Shoulder and elbow of an underwater arm each need a plain bearing for the servo's output horn, so six a year.

The horn is an anodised aluminium cylinder of 20 mm diameter, standing 9 mm out of the servo's face. That face lies against a 6 mm aluminium plate with a 23 mm bore, through which the horn passes. On the far side the arm's link runs 2 mm from the plate. Two screw heads sit beside the bore in 6.2 mm counterbores, centred 17 mm from the axis, and must stay reachable once the bearing is in.

Speed is 45 degrees a second at most. If the servo stalls against the joint's end stop, the bearing sees about 560 N across its axis. It runs wet in sea water and gets no grease.

Slow, wet and ungreased points to acetal. It slides on anodised aluminium, hardly swells in water and can't corrode.

The body is 23.09 mm for a 23 mm bore, so it presses in and stays. That squeeze closes the 20.2 mm bore to about 0.1 mm of play on the horn. The bush starts 0.5 mm short of the servo's face and never rubs on it.

A flange 1.8 mm thick fills all but 0.2 of the 2 mm gap, so the link keeps the bush from walking out. Its diameter is 27: the counterbores begin 13.9 mm from the axis, and the flange ends at 13.5, leaving both screws free.

The bore bears over about 7 mm. At stall that is 560 / (20 × 7) = 4 MPa, modest for acetal. It is turned from rod, with small chamfers to start the press fit and the horn.

The model, in build123d:

```python
"""Cheek bush."""

from collections import namedtuple
from functools import cache
from build123d import *

Turned = namedtuple("Turned", "outside inside grooves", defaults=((),))
PITCH = {2.5: 0.45, 3: 0.5, 4: 0.7, 5: 0.8, 6: 1}
HORN = 20
CHEEK = 6
BUSH = 23
BUSH_FLANGE = 32
BUSH_TIGHT = 0.09
CHEEK_FLANGE = 27  # a cheek's bush goes in first and centres the servo, whose screws pass outside this flange
BUSH_SHAPE, CHEEK_BUSH_SHAPE = (
    Turned([(BUSH + BUSH_TIGHT, 0.5, -0.4), (BUSH + BUSH_TIGHT, CHEEK), (wide, CHEEK), (wide, CHEEK + 1.8)], [(HORN + 0.2, 0.5, -0.3), (HORN + 0.2, CHEEK + 1.8, -0.3)])
    for wide in (BUSH_FLANGE, CHEEK_FLANGE))


def outline(corners, plane=Plane.XY):
    """A polygon with its corners rounded or chamfered."""
    with BuildSketch(plane) as sketch:
        turn = sum(a[0] * b[1] - b[0] * a[1] for a, b in zip(corners, [*corners[1:], corners[0]]))
        Polygon(*[c[:2] for c in (corners if turn > 0 else corners[::-1])], align=None)
        for x, y, size in (c for c in corners if len(c) > 2):
            corner = sketch.vertices().sort_by_distance((x, y, 0))[0]
            fillet(corner, size) if size > 0 else chamfer(corner, -size)
    return sketch.sketch


def turn(shape):
    """Revolves a turned piece's section and cuts its grooves."""
    inside = list(shape.inside) or [(0, shape.outside[0][1]), (0, shape.outside[-1][1])]
    if inside[0][1] > shape.outside[0][1]:
        corners = [(0, shape.outside[0][1]), *shape.outside, *inside[::-1]]
    else:
        corners = [*shape.outside, *inside[::-1]]
    revolve(outline([(c[0] / 2, *c[1:]) for c in corners], Plane.XZ), Axis.Z)
    for d, z, wide in shape.grooves:
        groove(d, d + 20, z, wide)


def groove(inner, outer, z, high):
    revolve(outline([(inner / 2, z), (outer / 2, z), (outer / 2, z + high), (inner / 2, z + high)], Plane.XZ), Axis.Z, mode=Mode.SUBTRACT)


def core_of(hole):
    if hole.ream:
        return round(hole.d) - 0.2
    return round(hole.d - (hole.fine or PITCH[hole.d]), 2) if hole.tap else hole.d


@cache
def hole_shape(d, core, depth, tap, seat):
    steps = [*([seat] if seat else []), *([(d, tap)] if tap else []), *([(core, depth)] if tap < depth else [])]
    corners, z = [(0, -1)], -1
    for wide, end in steps:
        corners, z = [*corners, (wide / 2, z), (wide / 2, end)], end
    with BuildPart() as cutter:
        revolve(outline([*corners, (0, depth + 0.3 * core)], Plane.XZ), Axis.Z)
    return cutter.part


def drill(holes):
    """Holes with the drill's point; threads stand at their major diameter."""
    cutters = [Plane(h.at, z_dir=h.along).location * hole_shape(h.d, core_of(h), h.depth, h.tap or h.ream, h.seat) for h in holes]
    add(cutters, mode=Mode.SUBTRACT)


shape = CHEEK_BUSH_SHAPE
holes = ()

with BuildPart() as piece:
    turn(shape)
    if holes:
        drill(holes)

result = piece.part
```
